An air gripper needs fingers for turned steel pins: 18 mm in diameter, 36 mm long, with a 6.5 mm spigot, 12 mm high, on top. The pins hang upright on the gripper's axis and must not be scratched.

Measure x from that axis and z down from the root of the jaws. With a pin held, the jaw fills x = 7.5 to 12.5, is 8 mm wide and 15 mm long, and has M3 threads through it at z = 4 and 11. It opens 2.5 mm outward and can close 0.5 mm further. The gripper's body ends at z = 0, and the finger moves across it.

Each jaw pushes with 34 N at 5 bar. Two fingers serve each robot, so we need 200 a year. Dry workshop air, perhaps a trace of oil.

Finished pins must not be marked, so the finger is acetal, milled from bar. At 200 a year no mould is worth making.

The block is 12 x 24 x 41.7 mm. A slot takes the jaw with 0.05 mm play each side, so the jaw aligns the finger and two M3 screws through a 3 mm web only clamp it.

The pin sits in an 18 mm bore, 14 mm deep, centred on the gripper's axis. Its roof is 28 mm below the jaws' root: the spigot's 12 mm then end just under the 15 mm jaws. The inner face lies 3.5 mm from the axis, so the spigot passes between the fingers with 0.25 mm each side. Each finger still wraps 134° of the pin.

At the lower screw, 34 N on a 24 mm lever gives 816 N mm, or about 2 MPa. The top stays 0.3 mm off the gripper, and 4 mm chamfers slim the tip.

CAD program (CadQuery, mm):

```python
"""Finger. Its origin is on the gripper's axis, at the root of the jaws. Here z points up, so the finger lies at negative z."""

import cadquery as cq

SLIP = 0.05
JAW, JAW_X, JAW_HOLES = (5, 8, 15), 7.5, (-4, -11)
FINGER, FINGER_X, FINGER_GRIP, PIN = (12, 24, 42), 3.5, 14, (18, 36)

CLEARANCE = {3: 3.4, 4: 4.5, 5: 5.5, 6: 6.6}

thick, wide, long = FINGER
grip = FINGER_X + thick - JAW_X - JAW[0]  # from the head to the tapped piece

pocket = (
    cq.Workplane("XY", origin=(FINGER_X, 0, -JAW[2] - 4))
    .box(JAW_X + JAW[0] - FINGER_X, JAW[1] + 2 * SLIP, JAW[2] + 4 + 10, centered=(False, True, False))
    .edges("|X")
    .fillet(3.5)
)
pin_hole = cq.Workplane("XY", origin=(0, 0, -long)).circle(PIN[0] / 2).extrude(FINGER_GRIP)
screw_holes = (
    cq.Workplane("YZ", origin=(FINGER_X + thick, 0, 0))
    .pushPoints([(0, z) for z in JAW_HOLES])
    .circle(CLEARANCE[3] / 2)
    .extrude(-grip)
)

finger = (
    cq.Workplane("XY", origin=(FINGER_X, 0, -long))
    .box(thick, wide, long - 0.3, centered=(False, True, False))
    .faces("<Z")
    .edges("|X")
    .chamfer(4)
    .cut(pocket)
    .cut(pin_hole)
    .cut(screw_holes)
)

result = finger
```
